- Right half of the cover under a drone's rear lift motor. It also carries the spray stalk.
- Datum: rotor axis z, x outward along the arm, arm axis at z = 0. This half lies at negative y.
- Motor mount inside: head from x = -52 to 45, 68 mm wide, up to z = 36. Its neck, 50 mm wide and from z = -38 to 24, leaves toward -x. M3 threads in its side at x = -33 and 31, z = 20, y = -33.5; the side leans 1.5°. Below z = 6, screw ears at x = -28 and 22 widen the head to 84 mm, and a finned heat sink hangs under it to z = -16.
- Motor bell: 96 mm across, turning above z = 51.
- Stalk: hexagonal neck, 28 mm across flats, corners on x. Its collar sits above z = -52 and its boot below z = -56.3.
- Left half: meets at y = 0, with clearance holes for 2.9 mm tapping screws at x = ±27, z = -41.
- The stalk weighs about 0.5 kg, hangs 225 mm below and gets knocked by crops.
- Chemical spray, sun.
- 40,000 a year.

The cover has to close round a mount neck and a stalk neck, and it bulges between two smaller ends. One piece could neither be fitted nor drawn from a simple mould, so it splits at y = 0.

PA6-GF30 is stiff and tough enough for a moulded shell with 2.5 mm walls. The drum is 148 mm long and 112 mm wide over both halves, which clears the mount's head. It narrows to a mouth that ends at z = 49, 2 mm under the bell.

Knocks on the stalk arrive at the floor, so the floor is thickened to about 4 mm round the hexagonal hole. The hexagon stops the stalk from turning.

Two wells lead in from the drum's side to the mount, so that short M3 screws can hold the shell against it. At the joint, two bosses 10.5 mm long with 2.4 mm pilot holes take the tapping screws from the other half.

CAD program (FreeCAD, mm):

```python
"""Rear guard right."""

from math import cos, radians, sin, tan

import FreeCAD as App
import Part
from FreeCAD import Vector

RIGHT = -1
DRAFT = 1.5
WALL = 2.5  # covers and guards
COVE_R, SHUT_OFF = WALL / 2, 3  # mouldings: radius of inside corners, and lean of the edges where cavity and core meet
MOUNT_HALF = 25
MOUNT_TOP = 24
CAP_DEPTH = 38
HEAD_HALF = 34
GUARD = (3, 74, 56)  # centre, half length and half width of the drum
GUARD_Z = (-54, -19, 35, 49)
GUARD_LAND = 1.5  # height of the lip round the mouth
GUARD_SILL = (-47, 30)  # x and slope of the opening's lower edge, which crosses the cone without a feather
GUARD_NECK, GUARD_SOLE = 28, 1.6
GUARD_FIX_X, GUARD_FIX_Z, GUARD_SCREWS = (-33, 31), 20, ((27, -41), (-27, -41))
BELL_D = 96
X, Y, Z = Vector(1, 0, 0), Vector(0, 1, 0), Vector(0, 0, 1)


def polar(r, angle):
    return r * cos(radians(angle)), r * sin(radians(angle))


def hexagon(flats):
    return [polar(flats / cos(radians(30)) / 2, 60 * k) for k in range(6)]


def outline(points):
    return Part.Face(Part.makePolygon(points + points[:1]))


def boss(point, along, d, length, draft=0, r=0):
    """r rounds the end at point."""
    body = Part.makeCone(d / 2, d / 2 - length * tan(radians(draft)), length)
    if r:
        body = body.makeFillet(r, [e for e in body.Edges if e.BoundBox.ZMax < length / 2])
    body.Placement = App.Placement(point, App.Rotation(Z, along))
    return body


def level_edges(body, z):
    return [e for e in body.Edges if abs(e.BoundBox.ZMin - z) < 0.01 and abs(e.BoundBox.ZMax - z) < 0.01]


def guard_fixes():
    """Where a guard's screws enter the drafted side of the mount, and the direction out."""
    lean = tan(radians(DRAFT))
    out = Vector(0, RIGHT, lean).normalize()
    return [(Vector(x, RIGHT * (HEAD_HALF - GUARD_FIX_Z * lean), GUARD_FIX_Z), out) for x in GUARD_FIX_X]


def oval(x, a, b, z):
    return Part.Wire([Part.Ellipse(Vector(x, 0, z), a, b).toShape()])


def guard_wells(inset):
    """Their floors are rounded as far as the screw heads leave room."""
    wells = []
    for origin, out in guard_fixes():
        wells.append(boss(origin + out * (WALL - inset), out, 8 + 1.6 * inset, 30, -3, r=0 if inset else 1.1))
    for x, z in GUARD_SCREWS:
        wells.append(boss(Vector(x, RIGHT * (12 - inset), z), Y * RIGHT, 7 + 1.6 * inset, 50, -1, r=0 if inset else 0.7))
    return wells


def guard_skin(inset):
    centre, a, b = GUARD
    foot, low, high, top = GUARD_Z
    mouth = oval(0, BELL_D / 2 + 1 - 1.2 * inset, BELL_D / 2 - inset, top - GUARD_LAND * inset / WALL)
    skin = Part.makeLoft([
        oval(0, 3.1, 3, foot - 1 + inset),
        oval(0, 33 - 0.5 * inset, 28 - 0.5 * inset, foot + inset),
        oval(centre, a - 3 - inset, b - 3 - inset, low - 6 + 0.4 * inset),
        oval(centre, a - inset, b - inset, low + 2),
        oval(centre, a - inset, b - inset, high - 0.4 * inset),
        mouth,
    ], True, True)
    if inset:
        skin = skin.makeFillet(WALL, level_edges(skin, high - 0.4 * inset))
        skin = skin.fuse(Part.Face(mouth).extrude(Z * (GUARD_LAND * inset / WALL)))
    skin = skin.cut(guard_wells(inset))
    if inset:
        # rims of the wells
        rims = [e for e in skin.Edges
                if not isinstance(e.Curve, (Part.Line, Part.Circle)) and e.BoundBox.YMax < -5]
        skin = skin.makeFillet(COVE_R, rims)
    return skin


def guard_openings():
    """For the necks of the mount and the stalk."""
    half, low, high = MOUNT_HALF + 0.6, -CAP_DEPTH - 1, MOUNT_TOP + 1
    lean = (half - 5) * tan(radians(SHUT_OFF))
    points = [(-RIGHT, low - 6 - lean), (RIGHT * half, low - 5), (RIGHT * half, high - 6),
              (RIGHT * (half - 6), high), (-RIGHT, high + lean)]
    mount = outline([Vector(-100, y, z) for y, z in points]).extrude(X * 64)
    above_sill = Part.makeBox(400, 400, 200, Vector(-200, -200, 0))
    above_sill.Placement = App.Placement(
        Vector(GUARD_SILL[0], 0, low),
        App.Rotation(Y, -GUARD_SILL[1]) * App.Rotation(X, RIGHT * SHUT_OFF))
    stalk = outline([Vector(x, y, GUARD_Z[0] - 3) for x, y in hexagon(GUARD_NECK + 0.1)]).extrude(Z * 8)
    return [mount.common(above_sill), stalk]


guard = guard_skin(0).cut(guard_skin(WALL))

# a thicker floor bears knocks on the stalk
sole = [(0, -1.1 - GUARD_SOLE), (24, -0.2 - GUARD_SOLE), (27, 0.5), (0, 0.5)]
sole = outline([Vector(x, 0, GUARD_Z[0] + z) for x, z in sole]).revolve(Vector(0, 0, 0), Z, 360)
guard = guard.fuse(sole)
guard = guard.common(Part.makeBox(200, 100, 200, Vector(-100, -100, -100)))

guard = guard.fuse([boss(Vector(x, 0, z), Y * RIGHT, 7, 10.5, -1) for x, z in GUARD_SCREWS]).removeSplitter()
guard = guard.cut([boss(Vector(x, 0, z), Y * RIGHT, 2.4, 10, 0.6) for x, z in GUARD_SCREWS])
guard = guard.cut(guard_openings())
guard = guard.cut([boss(origin, out, 3.4, WALL, -2) for origin, out in guard_fixes()])

result = guard
Part.show(result)
```
